- Side wall of the housing round a forklift's steered drive unit, one on each side. Sizes in mm from the vehicle's middle (x), tail (y) and the ground (z).
- The 30 thick plate that the unit hangs from has its top at z 500 and ends against the wall at x 255.
- In front stands a cross wall with its rear face at y 495. Below z 500 it is open between x ±255, so that the unit can swing through.
- Outside, a 25 thick floor with its underside at z 100 meets the wall. Ballast fills the space from x 280 outward.
- The unit sweeps a radius of 211 about x 0, y 320.
- Load: 23.5 kN upward at y 320, shared by both walls.
- A socket 32 deep sits on the rear edge, on two M5 screws 40 apart about z 222. The tail door's inner face is at y 31 there.
- Weight at this end helps to balance the load.
- 120 a year, indoors.

The wall is a web that carries half the wheel's load to the cross wall. I make it a plain rectangle, laser-cut from S235 and welded in: 415 long, from y 80 to 495, and 400 high, from the floor's underside to the top of the hanging plate.

Strength asks for little. 11.75 kN at 175 from the cross wall gives 2.1 kN m, and on a section of 20 x 400 that is 4 MPa. The 20 mm have other grounds. They take the socket's M5 threads in the edge with 7.5 of steel on either side, and they make each wall 26 kg, at the end where weight is wanted. The outer face then lies at x 275, 5 short of the ballast.

The rear edge stops at y 80, so that the socket ends 17 in front of the door. Its two holes are tapped 12 deep. Both walls are cut and tapped alike, so either fits either side.

CAD program (CadQuery, mm):

```python
"""Well wall, drawn flat: x here is the vehicle's y, y is the height above the ground, and z runs through the thickness from 0."""

import cadquery as cq

tail_low = 100
rear_wall_y = 495
hatch_z = 222
well_t = 20
well_rear = 80
drive_plate_z, drive_plate_t = 470, 30
drive_plate_top = drive_plate_z + drive_plate_t
PITCH = {3: 0.5, 4: 0.7, 5: 0.8, 6: 1, 8: 1.25, 10: 1.5, 12: 1.75, 16: 2, 20: 2.5}
SIDES = (1, -1)


def tapped(d, depth):
    """Blind tapped hole from the origin down -z, drilled three pitches deeper."""
    core, drilled = (d - PITCH[d]) / 2, depth + 3 * PITCH[d]
    return (
        cq.Workplane("XZ")
        .polyline([(0, 0), (d / 2, 0), (d / 2, -depth), (core, -depth), (core, -drilled), (0, -drilled - 0.6 * core)])
        .close()
        .revolve(360, (0, 0), (0, 1))
    )


part = cq.Workplane("XY", origin=(well_rear, tail_low, 0)).box(
    rear_wall_y - well_rear, drive_plate_top - tail_low, well_t, centered=False
)

hole = tapped(5, 12).rotate((0, 0, 0), (0, 1, 0), -90)
for s in SIDES:
    part = part.cut(hole.translate((well_rear, hatch_z + s * 20, well_t / 2)))

result = part
```
